- Task: to carry 909 A sideways, from the riser of a transformer's end coil to the place under its 400 V bushing.
- Datum: the riser's edge, with distances along the bar. The riser is aluminium, 60 mm wide and 8 mm thick, and the joint is at its top 60 mm.
- The bushing's flexible copper link hangs at 290 mm. It is 60 mm wide and faced with copper-clad aluminium. Two M12 bolts, 40 mm apart on the lap's diagonal, clamp it at 20 kN each through washers of 30 mm.
- A wooden fork at 230 to 250 mm steadies the bar in an 8.8 mm slot.
- The next phase's riser starts at 330 mm. Leave 10 mm of oil.
- A parallel bar runs 34 mm nearer the core and 70 mm lower. In a fault both peak at 36 kA and repel.
- It lies in hot mineral oil.
- 600 a year.

The riser is aluminium, so a bar of the same metal can be butt welded to its edge. Flat bar of the riser's own section, 60 x 8 mm, carries 909/480 = 1.9 A/mm². It is sawn to length and drilled, and stays bare for the weld.

Its length is 320 mm. That covers the whole 60 mm lap centred at 290, and stops 10 mm short of the next phase.

The two 13.5 mm holes lie on the lap's diagonal. The 30 mm washers so fit inside a 60 mm square without touching, and no cross-section loses more than one hole: 909/(46.5 x 8) = 2.4 A/mm². Under each washer the aluminium bears 20,000/564 = 35 MPa.

In a fault the parallel bar, 78 mm away, pushes with 3.3 kN/m, of which 1.46 acts across the thin way. Over the 230 mm from weld to fork that bends the bar to 1.46 x 230²/8/640 = 15 MPa.

CAD program (CadQuery, mm):

```python
"""Cross bar a. The riser's edge is at y = 360, and the brief's distances run from it toward -y. z is up, and the core lies toward -x."""

from math import copysign, sqrt
import cadquery as cq

lv_pitch = 140
lv_ys = [lv_pitch * (k - 1.5) for k in range(4)]  # c, b, a, n
limb_pitch = 390
limb_ys = (-limb_pitch, 0, limb_pitch)
bar_width = 60
bar_t = 8
lap_bolt_pitch = 40
lap_spots = [(side * lap_bolt_pitch / sqrt(8), -side * lap_bolt_pitch / sqrt(8)) for side in (-1, 1)]  # on the lap's diagonal
cross_bar_tail = 15  # past the middle of the bridge that braces it
bridge_ys = (-320, -120, 120)
clearance = {8: 9, 10: 11, 12: 13.5, 16: 17.5, 30: 31}


def lapped_bar(start, end, lap_y, t=bar_t):
    """Flat bar along y, with the holes of one bolted lap."""
    return (
        cq.Workplane("YZ")
        .moveTo((start + end) / 2, 0)
        .rect(abs(end - start), bar_width)
        .pushPoints([(lap_y + y, z) for y, z in lap_spots])
        .circle(clearance[12] / 2)
        .extrude(t / 2, both=True)
    )


k = 2

side = copysign(1, lv_ys[k] - limb_ys[k])
end = side * max(side * lv_ys[k] + bar_width / 2, side * bridge_ys[k] + cross_bar_tail)

result = lapped_bar(limb_ys[k] + side * bar_width / 2, end, lv_ys[k])
```
